Needed: the last gear of a small toy gearbox, 100,000 a year. It turns the cross shaft that drives all the legs, and carries that shaft in the case. Distances along the axis are from the case's seam.

- Driven by a 14-tooth pinion, module 0.5, 20 degrees, profile shift +0.2, at 9.75 mm centres, teeth from −2.8 to 2.1 mm. A wheel 13.7 mm across, in one piece with the pinion, follows from 2.1 to 4.5 mm, and this gear must clear it.
- Shaft: steel hexagon, 2.5 mm across flats, running right through. The factory fits it once, and it must not slide afterwards.
- Case: a 5.1 mm bore on each side, from 5.0 to a ledge at 7.6 mm, and from −3.2 to −6.6 mm. The shaft's corners must not rub on the case.
- 129 rpm running light, 16 mN·m in use and 68 mN·m stalled. Greased.

The centre distance asks for 39 teeth in all, so this gear has 25, with a shift of −0.2 to suit the pinion. Stalled, they carry 68/6.25 = 10.9 N over 4.1 mm of face, about 18 MPa with a form factor of 0.3. Moulded acetal takes that and makes a good bearing as well.

Long 5 mm hubs on both sides run in the case's bores, so inside the case the hexagon touches only the gear. About 0.9 mm of wall remains over its corners. The hexagon bore is clear and drafted from the middle. Blunt crush ribs on three flats grip the shaft when the factory presses it in.

One hub's end takes the thrust against the case's ledge. The other carries the gate, so it stands 0.5 mm further back, and a 6.4 mm shoulder takes the thrust there. Both directions have 0.15 mm of play. Recesses 1.3 mm deep in both faces thin the disc to a 1.5 mm web, nearer to the walls around it.

CAD program (CadQuery, mm):

```python
"""Output gear. Its long hubs run in the case, so that the hexagon's corners rub nowhere; ribs on three flats keep the shaft from sliding.

The hub in the lid carries the gate on its end, so a shoulder takes the thrust on that side."""

import math
import cadquery as cq

DRAFT = 0.75
CRUSH, CRUSH_H, CRUSH_LAND, CRUSH_RAMP = 0.15, 0.25, 0.05, 0.5
BLUNT = 120  # the ribs' angle, for the factory's press
SLIP = 0.1
END_PLAY = 0.15  # along the axis, each way
LEAD_IN = 0.3
GATE_ROOM = 0.5
SHAFT_AF = 2.5
MODULE, BACKLASH = 0.5, 0.1
LAST_TEETH = 25
SECOND_SHIFT = 0.2
LAST_FACES = (-2.6, 1.5)
JOURNAL_D, JOURNAL_L, THRUST_D, LAST_RECESS_D, LAST_RECESS_DEPTH = 5, {1: 2.6, -1: 3.4}, 6.4, 8.8, 1.3  # of the output gear
CASE_W = 16.6
CASE_WALL = 1.2
SEAM_Y = 0.5
CASE_DEPTH = {1: CASE_W / 2 + SEAM_Y, -1: CASE_W / 2 - SEAM_Y}  # from the seam, 1: the half on its positive side, -1: the lid, on its negative side


def xy(r, angle):
    return r * math.cos(angle), r * math.sin(angle)


def taper(height, draft=DRAFT):
    """What a drafted wall loses over this height."""
    return height * math.tan(math.radians(draft))


def boss(diameter, start, end):
    """A drafted round boss along Z, with its root at start."""
    r = diameter / 2
    return turned([(0, start), (r, start), (r - taper(abs(end - start)), end), (0, end)])


def peg(diameter, start, end):
    """A straight peg along Z, with a lead-in at its end."""
    r, way = diameter / 2, math.copysign(1, end - start)
    return turned([(0, start), (r, start), (r, end - way * LEAD_IN), (r - LEAD_IN, end), (0, end)])


def bore(diameter, mouth, end):
    """The room of a short hole along Z, with a lead-in at its mouth."""
    r, way = diameter / 2, math.copysign(1, end - mouth)
    return turned([(0, mouth), (r + LEAD_IN, mouth), (r, mouth + way * LEAD_IN), (r, end), (0, end)])


def crush_ribs(diameter, nose, end, angle):
    """Three V ribs along Z, with a ramp at their nose, that a pin of this diameter flattens as it goes in."""
    tip, slope, ramp = (diameter - CRUSH) / 2, math.tan(math.radians(angle / 2)), math.copysign(CRUSH_RAMP, end - nose)
    half_w = CRUSH_LAND / 2 + CRUSH_H * slope
    rib = (
        cq.Workplane("XY", origin=(0, 0, nose))
        .polyline([(tip - CRUSH_LAND / 2 / slope, 0), (tip + CRUSH_H, -half_w), (tip + CRUSH_H, half_w)])
        .close()
        .extrude(end - nose)
        .cut(turned([(0, nose), (tip + 0.9 * CRUSH_H, nose), (tip, nose + ramp), (tip, end), (0, end)]))
    )
    first, second, third = (rib.rotate((0, 0, 0), (0, 0, 1), a) for a in (90, 210, 330))
    return first.union(second).union(third)


def turned(profile):
    """A profile of (radius, z) revolved about Z."""
    return cq.Workplane("XZ").polyline(profile).close().revolve(360, (0, 0, 0), (0, 1, 0))


def toothed_wheel(module, teeth, backlash, shift, start, end):
    """Involute teeth of 20 degrees, the first on +X."""
    pitch_r, alpha = module * teeth / 2, math.radians(20)
    base_r, tip_r, root_r = pitch_r * math.cos(alpha), pitch_r + module * (1 + shift), pitch_r - module * (1.25 - shift)

    def half_angle(r):
        roll = math.acos(min(base_r / r, 1))
        thickness = module * (math.pi / 2 + 2 * shift * math.tan(alpha)) - backlash / 2
        return thickness / (2 * pitch_r) + math.tan(alpha) - alpha - math.tan(roll) + roll

    start_r = max(base_r, root_r - 0.05)
    flank = [xy(r, half_angle(r)) for r in (start_r + (tip_r - start_r) * f for f in (0, 0.15, 0.4, 0.7, 1))]
    other_flank = [(x, -y) for x, y in reversed(flank)]
    foot = xy(root_r - module / 2, half_angle(start_r))
    tooth = (
        cq.Workplane("XY")
        .moveTo(*flank[0])
        .spline(flank[1:], includeCurrent=True)
        .threePointArc((tip_r, 0), other_flank[0])
        .spline(other_flank[1:], includeCurrent=True)
        .lineTo(foot[0], -foot[1])
        .lineTo(*foot)
        .close()
        .val()
    )
    plane = cq.Workplane("XY", origin=(0, 0, start))
    crown = plane.polarArray(0, 0, 360, teeth).eachpoint(lambda loc: tooth.moved(loc), True).extrude(end - start)
    return cq.Workplane("XY", origin=(0, 0, start)).circle(root_r).extrude(end - start).union(crown)


def hexagon(across_flats, start, end):
    """The room of a hexagonal shaft along Z, that widens towards its end."""
    corners = across_flats / math.cos(math.radians(30))
    wide = (across_flats + 2 * taper(abs(end - start), DRAFT / 1.5)) / math.cos(math.radians(30))
    return (
        cq.Workplane("XY", origin=(0, 0, start))
        .polygon(6, corners)
        .workplane(offset=end - start)
        .polygon(6, wide)
        .loft(ruled=True)
    )


middle = sum(LAST_FACES) / 2
gear = toothed_wheel(MODULE, LAST_TEETH, BACKLASH, -SECOND_SHIFT, *LAST_FACES)
for face, way in zip(LAST_FACES, (-1, 1)):
    end = way * (CASE_DEPTH[way] - CASE_WALL - END_PLAY - (GATE_ROOM if way < 0 else 0))
    web = face - way * LAST_RECESS_DEPTH
    gear = gear.cut(boss(LAST_RECESS_D, face, web)).union(peg(JOURNAL_D, web, end))
    if way < 0:
        gear = gear.union(boss(THRUST_D, web, CASE_WALL + JOURNAL_L[way] + END_PLAY - CASE_DEPTH[way]))
    gear = (
        gear.cut(bore(SHAFT_AF + LEAD_IN, end, end - way * 1.5 * LEAD_IN))
        .cut(hexagon(SHAFT_AF + SLIP, middle, end))
        .union(crush_ribs(SHAFT_AF, face, middle, BLUNT))
    )

result = gear
```
